The control surfaces of an unmanned jet hang on pins, and their actuators push through the same kind. In each joint a 12 mm wide eye with a 10 mm bore sits between two 5 mm lugs, with 0.2 mm of air on either side. The lugs are bored 10.1 mm and have a rounded end of 10 mm radius. The pin must go in from one side, come out again for service, and never work loose. The hardest-worked one carries 8 kN from an actuator, and swings through up to 50° at 60° a second, at down to -55 °C. With 32 in each aircraft, 64 are needed a year.

The stack is 5 + 0.2 + 12 + 0.2 + 5 = 22.4 mm, so I set 22.5 mm between the head and the groove for a standard 10 mm circlip. The circlip holds against vibration and comes off with pliers.

The shank is 9.96 mm, which turns freely in the eye. Two shear planes share the 8 kN at 51 MPa. Bending between the lugs counts for more: 4 kN × 5.7 mm on this section gives about 235 MPa. Alloy steel 42CrMo4 carries that without hardening, so the pin is simply turned and grooved.

The head is 16 mm across and 3 mm high, and stays inside the 20 mm wide end of the lug. Beyond the groove 2.9 mm of shank remain to back the ring, with a 0.8 mm chamfer to lead the pin in. The whole shank is 26.5 mm long.

The model, in FreeCAD:

```python
"""Pivot pin 10. For the control surfaces' hinges and their actuators' rods. The groove is for a DIN 471 circlip."""

import FreeCAD as App
import Part
from FreeCAD import Vector

PIVOT_PIN = {10: (16, 3, 22.5, 26.5), 20: (30, 5, 49.5, 54)}  # head, its height, grip, length


def turned(*profile):
    """A round piece about z, from its half section (radius, z) or (radius, z, chamfer)."""
    points = []
    for before, here, after in zip(profile[-1:] + profile[:-1], profile, profile[1:] + profile[:1]):
        at = Vector(here[0], 0, here[1])
        if len(here) > 2:
            for other in (before, after):
                points.append(at + (Vector(other[0], 0, other[1]) - at).normalize() * here[2])
        else:
            points.append(at)
    face = Part.Face(Part.makePolygon(points + points[:1]))
    return face.revolve(Vector(0, 0, 0), Vector(0, 0, 1), 360)


CIRCLIP = {10: (9.6, 1, 3.3, 1.8, 1.5, 3, 2.4), 20: (19, 1.2, 4, 2.6, 2, 4, 3.6), 25: (23.9, 1.2, 4.4, 3, 2, 4, 4.2), 30: (28.6, 1.5, 5, 3.5, 2, 4.5, 4.8)}
size = 10

(head, high, grip, long), (groove, thick, *_), shank = PIVOT_PIN[size], CIRCLIP[size], size / 2 - 0.02
far = -grip - thick - 0.1

result = turned((0, -long), (shank, -long, 0.8), (shank, far), (groove / 2, far), (groove / 2, -grip), (shank, -grip), (shank, 0), (head / 2, 0), (head / 2, high, 0.8), (0, high))
Part.show(result)
```
